Design the upright of a pool robot's trolley, 20,000 a year, for outdoor use. It leans forward 7.4 degrees; heights are from the floor. At the bottom it stands against a flat face in a 70 mm wide slot that ends at height 356. Two 10.4 mm bosses rise 18 mm from that face at heights 280 and 335, for 4.8 × 16 screws driven from the front. At the top, from height 720 down to 640, it receives a plug 58 mm wide at its front, 61 mm at its rear and 44 mm deep, clamped by two M5 bolts at height 691, 20 mm each side of the middle. A power supply's bracket, 52 mm wide, enters from the rear and is screwed on at heights 598 and 616, with its upright face 17 mm behind the column's front at the lower screw. The user pulls the handle above with 80 N rearward at height 1,025, and may also twist it.

Bending is greatest where the column leaves its slot: 80 N × 669 mm is 54 Nm. A channel 64 mm wide at the front, 50 mm deep and 3 mm thick has a section modulus of about 3,700 mm³, so it sees 15 MPa, which glass-filled polypropylene carries easily.

I leave the rear open so that an injection mould's core can pull straight out, and flare the sides by 2 degrees. An open channel is weak in twist, so five bays of crossed ribs brace it. Four are about 45 mm deep; the top one is only 14 mm, to let the supply's bracket in.

The foot screws sit in 12 mm wells from the front, whose floors land on the two bosses. At the open top the hollow widens toward the rear and leads the plug in. Small round pads give the two cap nuts a seat on the front.

The model, in build123d:

```python
"""Column."""

import math
from functools import cache
from build123d import *

HEAVY = 3
DRAFT, FINE = 1, 0.6  # degrees: walls, and ribs and bores
HEAVY_BLEND = 1.5
SHUT_OFF = 3.5  # degrees that an edge leans where the mould's halves shut on each other
SIDES = (1, -1)
BIG = (4.8, 16, 3.8, 5.3, 10)
LEAN, COLUMN_TOP, COLUMN_FOOT, COLUMN_Y, COLUMN_HALF, COLUMN_DEPTH = 0.13, 720, 252, -17, 32, 50
COLUMN_SCREWS, COLUMN_BOLT = (280, 335), (20, 691)
COLUMN_BAYS = [(345, 405, 45), (405, 465, 45), (465, 525, 45), (525, 585, 45), (585, 638, 14)]
NECK_SEAM = 12
HOLDER_Y, HOLDER_SCREWS = 16, (598, 616)


def tan(degrees):
    return math.tan(math.radians(degrees))


def polar(r, degrees, at=(0, 0)):
    return at[0] + r * math.cos(math.radians(degrees)), at[1] + r * math.sin(math.radians(degrees))


def spot(axis, u, v, level):
    return Vector(*{"z": (u, v, level), "x": (level, u, v), "y": (u, level, v)}[axis])


def both(half):
    """A symmetric outline from its right half."""
    return [*half, *((-p[0], *p[1:]) for p in reversed(half) if p[0])]


def pairs(*points):
    return [(side * p[0], *p[1:]) for p in points for side in SIDES]


def outline(points, level=0, axis="z", inset=0, lean=0):
    """The face inside an outline, drawn in by inset; its level rises by lean for each mm of v."""
    flat = [Vector(p[0], p[1]) for p in points]
    hand = math.copysign(1, sum(a.cross(b).Z for a, b in zip(flat, flat[1:] + flat[:1])))
    place = lambda p: spot(axis, p.X, p.Y, level + lean * p.Y)
    corners = []
    for k, p in enumerate(flat):
        come, go = (p - flat[k - 1]).normalized(), (flat[(k + 1) % len(flat)] - p).normalized()
        bend = math.atan2(come.cross(go).Z, come.dot(go))
        left = Vector(-come.Y - go.Y, come.X + go.X).normalized()
        p = p + left * (hand * inset / math.cos(bend / 2))
        r = max(points[k][2] - inset * hand * math.copysign(1, bend), 0.4) if len(points[k]) > 2 and points[k][2] else 0
        reach = r * math.tan(abs(bend) / 2)
        corners.append((p - come * reach, p + left * math.copysign(r / math.cos(bend / 2) - r, bend), p + go * reach))
    edges = []
    for (start, middle, end), after in zip(corners, corners[1:] + corners[:1]):
        if (end - start).length > 1e-6:
            edges.append(Edge.make_three_point_arc(place(start), place(middle), place(end)))
        if (after[0] - end).length > 1e-6:
            edges.append(Edge.make_line(place(end), place(after[0])))
    return Face(Wire(edges))


def through(faces, ruled=True):
    """A loft through outlines with like corners; a ruled one keeps flat sides flat."""
    if not ruled:
        return Solid.make_loft([face.outer_wire() for face in faces])
    sides = []
    for one, other in zip(faces, faces[1:]):
        for a, b in zip(one.edges(), other.edges()):
            corners = [a @ 0, a @ 1, b @ 1, b @ 0]
            flat = a.geom_type == GeomType.LINE and abs((a % 0).cross((corners[3] - corners[0]).normalized()).dot(b % 0)) < 1e-9
            sides.append(Face(Wire.make_polygon(corners)) if flat else Face.make_surface_from_curves(a, b))
    return Solid(Shell([faces[0], *sides, faces[-1]]))


def pad(points, a, b, axis="z", draft=FINE, inset=0, lean=0):
    """A prism from level a to b that narrows toward b by its draft."""
    start = outline(points, a, axis, inset, lean)
    if not draft:
        return Solid.extrude(start, spot(axis, 0, 0, b - a))
    end = outline(points, b, axis, inset + abs(b - a) * tan(draft), lean)
    rounded = all(len(p) > 2 and p[2] for p in points)
    return Solid.make_loft([start.outer_wire(), end.outer_wire()], True) if rounded else through([start, end])


def boss(at, d, a, b, axis="z", draft=FINE):
    """A round boss or core pin of diameter d at level a that narrows toward b."""
    foot = Plane(spot(axis, at[0], at[1], a), z_dir=spot(axis, 0, 0, b - a))
    return Solid.make_cone(d / 2, d / 2 - abs(b - a) * tan(draft), abs(b - a), foot) if draft else Solid.make_cylinder(d / 2, abs(b - a), foot)


def rod(at, d, a, b, axis="z"):
    return boss(at, d, a, b, axis, 0)


def cut(*tools):
    add(list(tools), mode=Mode.SUBTRACT)


def grow(*features):
    add(list(features))


def corners(part, way, where):
    """The sharp inside (way -1) or outside (way 1) edges of a part whose middles pass a test."""
    sides = {}
    for face in part.faces():
        for edge in face.edges():
            sides.setdefault(edge, []).append(face)
    normals = {edge: [face.normal_at(edge @ 0.5) for face in faces] for edge, faces in sides.items() if len(faces) == 2 and where(edge @ 0.5)}
    return [edge for edge, (a, b) in normals.items() if a.get_angle(b) > 30 and way * a.cross(b).dot(edge % 0.5) > 0]


def blend_room(room, radius, where=lambda at: True):
    """Rounds the edges of a room, which are the inside corners of the piece that it is cut from."""
    fillet(corners(room.part, 1, where), radius)


def web(a, b, thick, start, end, axis, lean=0):
    """A straight rib from one point to another, seen along an axis, that thins from level start to level end."""
    turn = math.degrees(math.atan2(b[1] - a[1], b[0] - a[0]))
    return pad([polar(thick / 2, turn + way, at) for at, way in ((a, -90), (b, -90), (b, 90), (a, 90))], start, end, axis, lean=lean)


def column_front(z):
    return COLUMN_Y + LEAN * (COLUMN_TOP - z)


def channel(z, front, inset=0, tilt=0, depth=COLUMN_DEPTH, shift=0, seam=False, flare=2):
    """The column's section, drawn in by shift. With an inset it runs out at the rear."""
    rear = front + depth + shift + (inset + 9 if inset else 0)
    flank = lambda y, out=0: (COLUMN_HALF + (y - front) * tan(flare) + out, y)
    edge = [flank(rear - NECK_SEAM), flank(rear - NECK_SEAM + 0.8, 0.8), flank(rear, 0.6)] if seam else [flank(rear)]
    return outline(both([(COLUMN_HALF, front, 8), *edge]), z - tilt * front, inset=inset + shift, lean=tilt)


def crossed_ribs(bays, front):
    """Diagonals, which keep an open channel from twisting."""
    level = lambda z: front(z) + LEAN * z
    return [web((-side * COLUMN_HALF, low), (side * COLUMN_HALF, high), 2.6, level(low) - 10, level((low + high) / 2) + depth, "y", -LEAN) for low, high, depth in bays for side in SIDES]


def column_body(inset=0):
    """Its hollow widens toward the rear at the open top, which leads the plug in"""
    slope, top = tan(FINE), COLUMN_TOP - 1.1
    mouth = [(top - 8, slope, 2), (top - 1, slope, SHUT_OFF), (top + 1, tan(SHUT_OFF), SHUT_OFF)] if inset else [(top, slope, 2)]
    return through([channel(z, column_front(z), inset, tilt, flare=flare) for z, tilt, flare in ((COLUMN_FOOT + inset, -slope, 2), *mouth)])


@cache
def make_column():
    seat = lambda z: column_front(z) + COLUMN_DEPTH - 18
    with BuildPart() as room:
        add(column_body(HEAVY))
        cut(*(boss((0, z), 17, seat(z), seat(z) - 40, "y", -DRAFT) for z in COLUMN_SCREWS),
            *crossed_ribs(COLUMN_BAYS, column_front),
            *(boss((0, z), BIG[4] - 1, HOLDER_Y, column_front(z), "y", -FINE) for z in HOLDER_SCREWS))
        blend_room(room, HEAVY_BLEND, lambda at: at.Z < COLUMN_SCREWS[0] + 15 and at.Y < seat(at.Z))
    with BuildPart() as p:
        add(column_body())
        grow(*(rod(at, 10, column_front(at[1]) + 1, column_front(at[1]) - 1, "y") for at in pairs(COLUMN_BOLT)))
        cut(room.part)
        cut(*(boss((0, z), 12, seat(z) - HEAVY, seat(z) - 45, "y", -DRAFT) for z in COLUMN_SCREWS),
            *(rod((0, z), BIG[3], seat(z) + 1, seat(z) - 5, "y") for z in COLUMN_SCREWS),
            *(rod((0, z), BIG[2], HOLDER_Y + 1, column_front(z) + 2.2, "y") for z in HOLDER_SCREWS),
            *(rod(at, 5.5, -40, 10, "y") for at in pairs(COLUMN_BOLT)))
    return p.part


result = make_column()
```
